- Stiffens the foot of a robot's front column against sideways pushes. Each of the column's two hollow aluminium spines is held to the deck by a single screw.
- Datum: deck top, on the centreline, in the plane of the spines' front faces; y rearward, z up.
- Spines: 40 wide, centred at x ±58, with M5 threads at z 41.5 and 63.5.
- Deck: M5 threads at x ±104 and ±152, y 11.
- Tray screw heads, 10.5 across, bear on the spines at x ±45.5 and ±70.5, z 14. They must stay reachable.
- Cables: one, 2.5 thick, comes from behind and rises beside each spine, at x ±82, y 5.5.
- A cover leaves 5.5 in front of the spines. Inside it the height is 104 at x 93, 79 at x 122 and 58 at x 200.
- Load: 55 N sideways on the column, 820 above the deck.
- 200 a year.

The sideways push turns the column's foot with 55 × 820 = 45 N m. A wide plate in the plane of that push resists it best, and 5.5 of depth allows little else. I use 2 mm DC01, laser-cut, folded and zinc plated. With the M5 button heads, 2.75 high, it takes up 4.75 of the depth.

The plate is 340 wide at the bottom and slopes in to 172 at its top, 75.5 above the deck, so it stays inside the flared cover. Two feet, 84 long and 19 deep, fold back beside the spines and take two M5 screws each. Their centres are 256 apart, so each side holds about 45,000 / 256 = 176 N. A gap of 8 between each spine and its foot lets the cable rise, with 2.75 free on either side.

Between the feet the lower edge stays 4 above the deck. Four 13 mm holes let the tray screws pass and bear on the spines, so the tray comes off without undoing the gusset.

CAD program (build123d, mm):

```python
"""Column gusset. Ties both spines to the deck inside the column's foot; z = 0 is the deck."""

from build123d import *

SIDES = (1, -1)  # left (+x), right (-x)
DOWN = (0, 0, -1)
AHEAD = (0, -1, 0)
ON_END = (Align.CENTER, Align.CENTER, Align.MIN)
CLEAR = {3: 3.4, 4: 4.5, 5: 5.5, 6: 6.6, 8: 9}  # ISO 273 clearance holes
LENGTH = 680
FRONT = -LENGTH / 2
SLIT_TOP = 226
DECK_T, BAND_T = 5, 1.5
DECK_Z = SLIT_TOP + BAND_T
DECK_TOP = DECK_Z + DECK_T
COLUMN_DEEP = 30
COLUMN_BACK = FRONT + COLUMN_DEEP
SPINE = (40, 20)
SPINE_X = 58
SPINE_SCREW_X = 12.5
SPINE_Y = COLUMN_BACK - BAND_T - SPINE[1] / 2
SPINE_FRONT = SPINE_Y - SPINE[1] / 2
GUSSET_T, GUSSET_TOP, GUSSET_HALF, GUSSET_SCREW_Z, GUSSET_FOOT_X = 2, 308, 170, (274, 296), (104, 152)
TRAY_LOW = 238
TRAY_SHEET = 1
RAIL_H = 15
TRAY_SCREW_Z = TRAY_SHEET + RAIL_H / 2


def aim(point, way):
    """A place at point whose z looks along way."""
    return Location(Plane(origin=point, z_dir=way))


def holes(points, d, depth, way=DOWN):
    """Holes that start at the points and run along way."""
    with Locations(*[aim(p, way) for p in points]):
        Cylinder(d / 2, depth, align=ON_END, mode=Mode.SUBTRACT)


def through(points, d, top):
    """Upright holes from z = top down to z = 0."""
    holes([(x, y, top) for x, y in points], d, top)


def outline(corners):
    """A face through (x, y) or (x, y, corner radius)."""
    points = [c[:2] for c in corners]
    turn = sum(a[0] * b[1] - a[1] * b[0] for a, b in zip(points, points[1:] + points[:1]))
    with BuildSketch() as face:
        Polygon(*(points if turn > 0 else points[::-1]), align=None)
        for x, y, *r in corners:
            if r and r[0]:
                fillet(face.vertices().sort_by_distance((x, y, 0))[0], r[0])
    return face.sketch


def both_sides(half):
    """The corners of an outline that is symmetric about x = 0."""
    return [*half, *[(-x, *rest) for x, *rest in half[::-1]]]


def strip(points, t, r):
    """The section of a folded sheet: t thick, to the left of the line through the points, with inside radius r."""
    ways = [(Vector(*b) - Vector(*a)).normalized() for a, b in zip(points, points[1:])]
    near, far = [], []
    for k, p in enumerate(points):
        a, b = ways[max(k - 1, 0)], ways[min(k, len(ways) - 1)]
        left = Vector(-a.Y - b.Y, a.X + b.X) * (t / (1 + a.dot(b)))
        turn = a.cross(b).Z
        radii = (0, 0) if abs(turn) < 1e-6 else (r + t, r) if turn > 0 else (r, r + t)
        near.append((*p, radii[0]))
        far.append((p[0] + left.X, p[1] + left.Y, radii[1]))
    return outline(near + far[::-1])


def along_y(section, y0, y1, mode=Mode.ADD):
    """Extrudes a section drawn in x and z."""
    extrude(Plane.XZ.offset(-y0) * section, amount=y1 - y0, dir=(0, 1, 0), mode=mode)


def along_x(section, x0, x1, mode=Mode.ADD):
    """Extrudes a section drawn in y and z."""
    extrude(Plane.YZ.offset(x0) * section, amount=x1 - x0, dir=(1, 0, 0), mode=mode)


FRONT_BAR_X = [s * (SPINE_X + e * SPINE_SCREW_X) for s in SIDES for e in SIDES]
GUSSET_FEET = [(s * x, SPINE_Y + 1) for s in SIDES for x in GUSSET_FOOT_X]

top, bend, inner = GUSSET_TOP - DECK_TOP, 2 * GUSSET_T, SPINE_X + SPINE[0] / 2 + 8
with BuildPart() as gusset:
    along_y(outline(both_sides([(GUSSET_HALF, bend), (GUSSET_HALF, 26, 5), (inner, top, 5)])), -GUSSET_T, 0)
    for x0, x1 in ((inner, GUSSET_HALF), (-GUSSET_HALF, -inner)):
        along_x(strip([(-GUSSET_T, 12), (-GUSSET_T, 0), (19, 0)], GUSSET_T, GUSSET_T), x0, x1)
    holes([(s * SPINE_X, 0, z - DECK_TOP) for s in SIDES for z in GUSSET_SCREW_Z], CLEAR[5], GUSSET_T, AHEAD)
    holes([(x, 0, TRAY_LOW + TRAY_SCREW_Z - DECK_TOP) for x in FRONT_BAR_X], 13, GUSSET_T, AHEAD)
    through([(x, y - SPINE_FRONT) for x, y in GUSSET_FEET], CLEAR[5], GUSSET_T)

result = gusset.part
```
